In a two-axis camera gimbal this link turns with the roll motor and carries the tilt motor. The datum is where the axes cross: roll along y, rearward, and tilt along x. The roll shaft, 4 mm across, comes from behind and ends at y = 37.5; a stop on it stands at y = 44.3, and a 3.8 mm long flat faces down at y = 40.8. The tilt motor sits at x = 25 and faces outward. It has an 11 mm spigot 1.5 mm long and three M2 threads on a 16 mm circle, the first 45° below forward. Its 1.6 mm lead leaves the face at radius 10.3 mm, up and rearward at 45°, and its shaft passes inward with a 7 mm clip. The camera's hub turns at x = 17.3. The camera sweeps a radius of 32 mm about the tilt axis up to x = 5. Three thin leads are tied along the link. Landing brings 6 N at the datum. Yearly need: 4,000.

The link joins two axes at right angles, and any twist in it tilts the picture. At 4,000 a year I die-cast it in A380 aluminium, which gives boss and arm in one piece, and machine only the faces and bores that set the axes, the lead's groove and the screw holes.

From the roll hub the arm runs diagonally outward and then forward to the tilt seat. It stays behind y = 37.3 near the camera, 5 mm outside the sweep. It is 11 mm high and about 5.5 mm thick at its thinnest. The landing load of 6 N on a 40 mm lever gives 240 N mm on about 110 mm³, or 2 MPa, so stiffness and casting walls decide the section.

The tilt boss is 24 mm across and 7 mm long, which leaves 0.7 mm to the turning hub. Its face is milled, with an 11.04 mm pilot for the spigot, and a groove lets the lead out. The 8.2 mm cored bore clears the clip.

The roll hub is reamed to 4.02 mm. An M3 set screw from below bears on the shaft's flat.

The model, in CadQuery:

```python
"""Roll arm."""

import math
import cadquery as cq

SHAFT_D = 4
TUBE_D = 11
PRESS = 0.02
ROLL_FACE, TILT_FACE = 57.5, 25
FLANGE_D = 36
SPIGOT = 1.5
FLANGE_PCD = 16
LEAD_R = 10.3
LEAD_ANGLE = 225
LEAD_GROOVE = (2.5, 6)  # in the boss behind the flange: width and depth
SET_SCREW_AT = -16.7
SEAT_D, SEAT_BORE, SEAT_GRIP, CAST_DRAFT = 24, 8.2, 5, 2
HANGER_BARREL = 12.5
ROLL_ARM_HALF = 5.5
ROLL_PAD = 7
HUB_GAP, HUB_LEAD = 0.7, 0.4  # each hub stops on a clip, this far from the boss that it turns against
ROLL_HUB = ROLL_FACE - HANGER_BARREL - HUB_GAP
ROLL_SET_SCREW = ROLL_FACE + SET_SCREW_AT
ROLL_ARM_EDGE = [(-6, ROLL_HUB - 7), (5.5, ROLL_HUB - 7), (TILT_FACE - 6, 25), (TILT_FACE - 6, 9), (TILT_FACE - 0.5, 9), (TILT_FACE - 0.5, 27.5), (7.5, ROLL_HUB), (-6, ROLL_HUB)]


def circle(radius, count, start=0.0):
    return [(radius * math.cos(a), radius * math.sin(a)) for a in (math.radians(start + 360 * k / count) for k in range(count))]


def peg(point, d, length):
    """A core pin that is d across at the point and grows downward."""
    grown = d / 2 + length * math.tan(math.radians(CAST_DRAFT))
    return cq.Solid.makeCone(d / 2, grown, length, cq.Vector(*point), cq.Vector(0, 0, -1))


TILT_SEAT = cq.Plane(origin=(TILT_FACE, 0, 0), xDir=(0, -1, 0), normal=(1, 0, 0))
FLANGE_SCREWS = circle(FLANGE_PCD / 2, 3, LEAD_ANGLE - 180)
SEAT_PILOT = (TUBE_D + 0.04, SPIGOT + 0.2)  # diameter and depth


def seat_cores(seat, length):
    """Its cored bore, and the wells for the screws' heads."""
    pins = [peg((0, 0, 1), SEAT_BORE, length + 1), *[peg((*p, -SEAT_GRIP), 4.2, length - SEAT_GRIP) for p in FLANGE_SCREWS]]
    return [pin.moved(seat.location) for pin in pins]


def roll_arm_casting():
    plan = cq.Sketch().polygon([*ROLL_ARM_EDGE, ROLL_ARM_EDGE[0]]).vertices("not <Y").fillet(2.5).reset()
    arm = (
        cq.Workplane("XY")
        .placeSketch(plan)
        .extrude(ROLL_ARM_HALF, taper=CAST_DRAFT)
        .mirror("XY", union=True)
        .union(cq.Workplane(TILT_SEAT).circle(SEAT_D / 2).extrude(-ROLL_PAD))
    )
    for core in seat_cores(TILT_SEAT, ROLL_PAD):
        arm = arm.cut(core)
    return arm


# The seat's pilot, the three screw holes, and the groove for the lead
arm = (
    roll_arm_casting()
    .copyWorkplane(cq.Workplane(TILT_SEAT))
    .hole(*SEAT_PILOT)
    .pushPoints(FLANGE_SCREWS)
    .hole(2.4, SEAT_GRIP + 0.1)
    .pushPoints(circle((LEAD_R + FLANGE_D / 2) / 2, 1, LEAD_ANGLE))
    .slot2D(FLANGE_D / 2 - LEAD_R + LEAD_GROOVE[0], LEAD_GROOVE[0], LEAD_ANGLE)
    .cutBlind(-LEAD_GROOVE[1])
)

# The hub's reamed bore, with its lead-in, and the set screw's hole
bore = SHAFT_D + PRESS
arm = (
    arm.copyWorkplane(cq.Workplane("ZX", origin=(0, ROLL_HUB, 0)))
    .cskHole(bore, bore + 2 * HUB_LEAD, 90)
    .copyWorkplane(cq.Workplane("XY", origin=(0, ROLL_SET_SCREW, 0)))
    .hole(3)
)

result = arm
```
